Two pivots in each device join a swinging link to a bracket, which makes 60 pins a year. The bracket has two lugs, each 3.5 thick, with 9 mm between them. Measure from the middle of that gap. The near lug's hole is 5.0 across, the far lug's 3.05. Between them the link turns on two plain bushes of 4.0 bore, which with their flanges fill 8.7 of the 9 mm. The joint swings about 85° and must stay free when tightened. The worst load is 270 N across the pin, when the link meets its end stop, or 1.1 N m trying to tilt the link. There is 6 mm of room outside the far lug. Nothing should protrude on the near side, which faces the wearer's thumb. It must come apart for service and stand sweat.

Tightening must not squeeze the lugs onto the link. The pin is therefore stepped: a 3.96 mm journal ends in a shoulder against the far lug, and an M3 stud passes through to the lock nut. The nut clamps only that lug.

The head, 4.96 mm across and 3 mm long, fills the near hole. It starts 0.1 mm inside the lug and ends 0.4 mm below its outer face, so it touches neither the bushes nor the thumb. A 2.5 mm hexagon socket holds it while the nut turns.

Each lug carries half of the 270 N. At the far lug's face that bends the 3 mm stud with 135 × 1.75 / 2.65 = 89 MPa, within 303 stainless, which also turns cleanly and stands light sweat if it is wiped dry. All diameters come from one chucking, so they run true.

The model, in CadQuery:

```python
"""Pivot pin. Its head fills the near lug, its shoulder is drawn against the far one"""

import math
import cadquery as cq

BUSH_BORE = 4
LUG_GAP = 9
PIN_HEAD_D = 5
PIN_STUD_D = 3
PIN_PLAY = 0.04
PIN_HEAD_L, PIN_STUD_L, PIN_HEX, PIN_HEX_L, PIN_BORE_L = 3, 8.5, 2.5, 2, 2.4
PIN_TOP = LUG_GAP / 2 + 0.1 + PIN_HEAD_L
PIN_TIP = -LUG_GAP / 2 - PIN_STUD_L


def turned(*points):
    """Half a section through z, from (radius, z) points."""
    return cq.Workplane("XZ").polyline(points).close()


head, journal, stud = (PIN_HEAD_D - PIN_PLAY) / 2, (BUSH_BORE - PIN_PLAY) / 2, PIN_STUD_D / 2
seat, under, r = -LUG_GAP / 2, PIN_TOP - PIN_HEAD_L, PIN_HEX / 2
floor = PIN_TOP - PIN_BORE_L
pin = turned((0, PIN_TIP), (stud - 0.4, PIN_TIP), (stud, PIN_TIP + 0.4), (stud, seat), (journal, seat), (journal, under),
             (head - 0.2, under), (head, under + 0.2), (head, PIN_TOP - 0.2), (head - 0.2, PIN_TOP),
             (r, PIN_TOP), (r, floor), (0, floor - r * math.tan(math.radians(20)))).revolve(360, (0, 0, 0), (0, 1, 0))
socket = (
    cq.Workplane("XY")
    .workplane(offset=PIN_TOP)
    .polygon(6, 2 * (r + 0.02) / math.cos(math.radians(30)))
    .extrude(-PIN_HEX_L)
)

result = pin.cut(socket)
```
